- Stops a strapped-down drone battery sliding on the roof plate; 500 a year.
- Datum: frame centre on the roof's upper face, y toward the tail. The roof is symmetric about x = 0.
- Roof edge, to be followed: (18, −22.5), (16.4, −20), (16.4, 20), (18, 23), (18, 34), (16.4, 36.5), (16.4, 54.5), (14.8, 57.5), then straight to y = 78.
- Roof openings to keep open: a 12 mm hexagon at the centre, with flats at x = ±6; on each side, slots with corners (2.5, −10), (2.5, −32), (9.2, −42), (9.2, −21) and (2.4, 14.5), (8.8, 23), (8.8, 71), (2.4, 61.5); at the tail, a V-shaped opening whose front edge runs from (0, 71) to (±8.8, 80.8).
- Screw heads 6 mm across, 0.2 mm proud, at (±14.5, −32) and (±14.5, 29.5).
- Pressed with 30 N at full throttle; mud and damp.

Grip in the damp points to rubber, and an outline this irregular to cutting from sheet. I use self-adhesive EPDM, so the pad needs no fasteners and no mould.

At 1.5 mm it stands 1.3 mm above the screw heads. Round cut-outs 7.4 mm across leave 0.7 mm around each head, so the screws can be drawn with the pad in place.

The pad runs from y = −34 to 77.5 and follows the roof's edge, so the strap finds the same waist in both. Hexagon and rear slots are repeated in it. At the front its edge steps back round the two slots, leaving a tongue between them.

Crossed grooves at 45°, 0.3 mm wide and deep and 1.8 mm apart, leave studs 1.5 mm square. They give edges against sliding in every direction and a path for water. The same machine engraves them before it cuts the outline.

The model, in CadQuery:

```python
"""Battery pad."""

from math import cos, radians, sin
import cadquery as cq

PAD_T = 1.5
FRONT_POST = (14.5, -32)
REAR_POST = (14.5, 29.5)
CORNER_R = 0.9  # of the slots' acute corners
TOP_FLANK = [(18, -22.5, 3), (16.4, -20, 3), (16.4, 20, 3), (18, 23, 3), (18, 34, 3), (16.4, 36.5, 3), (16.4, 54.5, 3), (14.8, 57.5, 3)]  # the waists take 20 mm straps
FRONT_SLOT = [(2.5, -10, CORNER_R), (2.5, -32, 1.5), (9.2, -42, CORNER_R), (9.2, -21, 1.5)]
REAR_SLOT = [(2.4, 14.5, CORNER_R), (8.8, 23, 1.5), (8.8, 71, CORNER_R), (2.4, 61.5, 1.5)]
HEX_AF, HEX_R = 12, 2
PAD_FRONT = [(0, -33.5, 1), (FRONT_SLOT[0][0], -31.5, 1), *[FRONT_SLOT[k] for k in (0, 3)], (FRONT_SLOT[3][0], -34, 0), (TOP_FLANK[0][0], -27.5, 1)]
PAD_REAR = [(TOP_FLANK[-1][0], 77.5, 1), (7.5, 77.5, 1), (0, 69.5, 1.5)]
PAD_NOTCH_D = 7.4
GRIP_PITCH, GRIP_W, GRIP_DEPTH = 1.8, 0.3, 0.3  # crossed grooves that leave a field of small studs


def flip_x(corners):
    return [(-x, y, r) for x, y, r in reversed(corners)]


def both_sides(half):
    """The whole outline of a half that is symmetric about the Y axis."""
    return half + flip_x([c for c in half if c[0]])


def rounded(corners):
    """A polygon, as thick as the pad, with each corner rounded to its own radius."""
    shape = cq.Workplane("XY").polyline([c[:2] for c in corners]).close().extrude(PAD_T)
    for x, y, radius in corners:
        if radius:
            corner = cq.selectors.NearestToPointSelector((x, y, PAD_T / 2))
            shape = shape.edges(corner).fillet(radius)
    return shape


def shared_openings():
    """The rear slots and the hexagon, which go through top plate and pad alike."""
    hexagon = (
        cq.Workplane("XY")
        .transformed(rotate=(0, 0, 30))
        .polygon(6, HEX_AF / cos(radians(30)))
        .extrude(PAD_T)
        .edges("|Z")
        .fillet(HEX_R)
    )
    return hexagon.union(rounded(REAR_SLOT)).union(rounded(flip_x(REAR_SLOT)))


def pad_outline():
    notches = (
        cq.Workplane("XY")
        .pushPoints([(side * x, y) for x, y in (FRONT_POST, REAR_POST) for side in (1, -1)])
        .circle(PAD_NOTCH_D / 2)
        .extrude(PAD_T)
    )
    return rounded(both_sides(PAD_FRONT + TOP_FLANK + PAD_REAR)).cut(shared_openings()).cut(notches)


def grip_lines():
    """Where the pad's grooves cross the Y axis; they run at 45 degrees either way."""
    step, reach = GRIP_PITCH / sin(radians(45)), TOP_FLANK[0][0]
    return [k * step for k in range(round((PAD_FRONT[0][1] - reach) / step), round((PAD_REAR[0][1] + reach) / step))]


pad = pad_outline()
for slant in (45, -45):
    lines = cq.Sketch().push([(0, y) for y in grip_lines()]).rect(3 * TOP_FLANK[0][0], GRIP_W, angle=slant)
    grooves = cq.Workplane("XY", origin=(0, 0, PAD_T - GRIP_DEPTH)).placeSketch(lines).extrude(PAD_T)
    pad = pad.cut(grooves, clean=False)

result = pad
```
